A drone's motor needs air drawn up through its windings, and rain kept out of the openings in its rotating top. One part on top of the rotor has to do both.

1. The rotor's top is a disc of 86 mm, the datum. Six 20 mm windows in it are centred 29 mm from the axis.
2. A hub rises 10 mm from the disc: 32 mm across, with two flats 29 mm apart.
3. A flat plate of 44 mm is screwed down on the hub's top and carries the propeller. It must bear on the hub alone, never on this part.
4. Half of the motors turn clockwise and half anticlockwise; one part must serve both.
5. Speed: up to 4,400 rpm, outdoors, in spray.
6. It must come off once the propeller is removed, and must not rattle.

We need 1,200 a year.

The part has to throw air outward in either direction of rotation, so its ten ribs are straight and radial. At 1,200 a year, with thin ribs, it is moulded in glass-filled nylon.

- A closed dish of 88 mm, 2 mm thick, overhangs the disc by 1 mm all round and sheds rain. Air rises through the windows and leaves between the ribs at the open rim.
- The opening follows the hub and its flats with 0.12 to 0.3 mm of play, so the flats drive it without a screw.
- It is 8.8 mm high under a plate that sits at 10 mm. The 1.2 mm left below takes an O-ring of 1.5 mm cord, which lifts the fan against the plate. It cannot rattle, and the plate still bears on the hub.
- Ribs are 1.4 mm at the root, with 1° of draft. The mould parts under the dish, and nothing is undercut.

The model, in build123d:

```python
"""Cooling fan, drawn in its place on the motor: the rotor's top is called the bell here, and the upper face of its disc, the datum, lies at z = 23."""

import math
from functools import cache
from build123d import *

BELL_D = 86
BELL_TOP = 23
HUB_D = 32
HUB_FLATS = 29
FAN_TOP = 33
FAN_D, FAN_T, FAN_RIBS, RIB_T, FAN_DRAFT = 88, 2, 10, 1.4, 1
FAN_LOW = BELL_TOP + 1.2
CUT = Mode.SUBTRACT


def outline(corners, plane=Plane.XY):
    """A sketch from corners (x, y) or (x, y, radius)."""
    spots, runs = [Vector(c[0], c[1]) for c in corners], []
    for k, (corner, spot) in enumerate(zip(corners, spots)):
        back, on = (spots[k - 1] - spot).normalized(), (spots[(k + 1) % len(spots)] - spot).normalized()
        r, half = corner[2] if len(corner) > 2 else 0, math.radians(back.get_angle(on)) / 2
        runs.append([spot + back * (r / math.tan(half)), spot + (back + on).normalized() * (r / math.sin(half) - r), spot + on * (r / math.tan(half))] if r else [spot])
    edges = []
    for run, after in zip(runs, runs[1:] + runs[:1]):
        edges += [Edge.make_three_point_arc(*run)] if len(run) > 1 else []
        edges += [Edge.make_line(run[-1], after[0])] if (after[0] - run[-1]).length > 1e-5 else []
    return plane * Face(Wire(edges))


def oblong(x0, x1, y0, y1, r=0):
    return [(x0, y0, r), (x1, y0, r), (x1, y1, r), (x0, y1, r)]


def turned(profile, mode=Mode.ADD):
    """Revolves a profile of (diameter, z) about z."""
    revolve(outline([(d / 2, z) for d, z in profile], Plane.XZ), Axis.Z, mode=mode)


def fan_collar(grow, z):
    """The bell's hub with its two flats, grown all round."""
    r, flat = HUB_D / 2 + grow, HUB_FLATS / 2 + grow
    x = math.sqrt(r * r - flat * flat)
    return Wire([Edge.make_line((x, flat, z), (-x, flat, z)), Edge.make_three_point_arc((-x, flat, z), (-r, 0, z), (-x, -flat, z)),
                 Edge.make_line((-x, -flat, z), (x, -flat, z)), Edge.make_three_point_arc((x, -flat, z), (r, 0, z), (x, flat, z))])


@cache
def make_cooling_fan():
    """A closed dish with radial ribs under it and an open rim."""
    under, rib_h = FAN_TOP - FAN_T, FAN_TOP - FAN_T - FAN_LOW
    lean = rib_h * math.tan(math.radians(FAN_DRAFT))
    with BuildPart() as fan:
        turned([(0, under), (FAN_D, under), (FAN_D, FAN_TOP - 0.8), (FAN_D - 3, FAN_TOP), (0, FAN_TOP)])
        add(Solid.make_loft([fan_collar(1.7, FAN_LOW), fan_collar(1.7 + lean, under)], True))
        rib = Solid.make_loft([outline(oblong(HUB_FLATS / 2, BELL_D / 2 - k * lean, -RIB_T / 2 + k * lean, RIB_T / 2 - k * lean), Plane.XY.offset(z)).outer_wire() for k, z in ((1, FAN_LOW), (0, under))], True)
        with PolarLocations(0, FAN_RIBS):
            add(rib)
        add(Solid.make_loft([fan_collar(0.3, FAN_LOW), fan_collar(0.12, FAN_TOP)], True), mode=CUT)
    return fan.part


result = make_cooling_fan()
```
